- Locks a hand-moved welding head to one of its rails.
- Datum: the head's flat underside, on the rail's centre line. The rail is 20 mm wide; its top lies 12.5 mm below the datum and its mounting plate 30 mm below.
- Four M6 screws come down through the head at ±13 mm along and ±22 mm across, reaching 9 mm below the datum.
- A hand lever with an M8 x 32 stud enters from the outer side, 22 mm below the datum. Its tip pushes a bronze pad, 5 mm thick and 40 mm long, against the rail's flank.
- Clamping force: about 2 kN.
- The block must not drag on the rail when released.
- Room along the rail: 146 mm between carriages, grease nipple counted.
- Ten needed yearly.

The block straddles the rail, so the lever's force closes inside it once the fixed jaw bears too. That jaw runs 0.03 mm clear of the rail, and the block is screwed fast to the head, so the lever first pushes the head sideways by up to 0.03 mm. The carriages take the force that this needs: up to the full 2 kN, if they are too stiff to let the jaw touch. The slot is 25.5 mm wide, which leaves 0.5 mm behind the pad. Its roof is 1 mm above the rail, and the block ends 1.5 mm above the plate.

The 11.5 mm roof is the weak section. 2 kN acts 16.25 mm from its middle, which gives 32.5 N·m on 40 x 11.5 mm: about 37 MPa in bending plus 4 MPa in tension. C45 takes that with little spring.

The outer jaw is 26.5 mm thick, which gives the often-used M8 a long thread. The M6 threads are 12 mm deep and sit outside the slot.

It is milled from sawn bar in two set-ups, cross-drilled in a jig and blackened.

CAD program (build123d, mm):

```python
"""Rail clamp."""

from build123d import *

DOWN = (Align.CENTER, Align.CENTER, Align.MAX)
CUT = Mode.SUBTRACT
PITCH = {3: 0.5, 4: 0.7, 5: 0.8, 6: 1, 8: 1.25, 10: 1.5}  # ISO coarse threads


def grid(xs, ys):
    return [(x, y) for x in xs for y in ys]


def both(v, middle=0):
    return (middle - v, middle + v)


RAIL_W = 20
LOCK_L = 40
LOCK_Y = (-29, 42)
LOCK_H = 28.5
LOCK_AXIS = 22
LOCK_GAP = 0.03  # the fixed jaw runs clear of the rail until the lever draws it on
LOCK_SLOT, LOCK_ROOF = (-RAIL_W / 2 - LOCK_GAP, 15.5), 11.5
LOCK_SCREWS, LOCK_DEEP = grid(both(13), both(22)), 12


def on_face(points, z):
    return Locations(*[(x, y, z) for x, y in points])


def sink(d, deep):
    """A round hole that goes down from each place."""
    Cylinder(d / 2, deep, align=DOWN, mode=CUT)


def tapped(m, deep, pitch=None):
    """A blind thread, drilled three pitches deeper."""
    pitch = pitch or PITCH[m]
    sink(m, deep)
    sink(core(m, pitch), deep + 3 * pitch)


def core(m, pitch):
    return {8: 6.8}.get(m, round(m - pitch, 2))


def facing(origin, way):
    return Plane(origin, z_dir=way).location


def box(xs, ys, zs, mode=Mode.ADD):
    with Locations((sum(xs) / 2, sum(ys) / 2, sum(zs) / 2)):
        Box(*(abs(b - a) for a, b in (xs, ys, zs)), mode=mode)


with BuildPart() as block:
    box(both(LOCK_L / 2), LOCK_Y, (-LOCK_H, 0))
    box(both(LOCK_L / 2), LOCK_SLOT, (-LOCK_H, -LOCK_ROOF), CUT)
    with on_face(LOCK_SCREWS, 0):
        tapped(6, LOCK_DEEP)
    with Locations(facing((0, LOCK_Y[1], -LOCK_AXIS), (0, 1, 0))):
        sink(8, LOCK_Y[1])

result = block.part
```
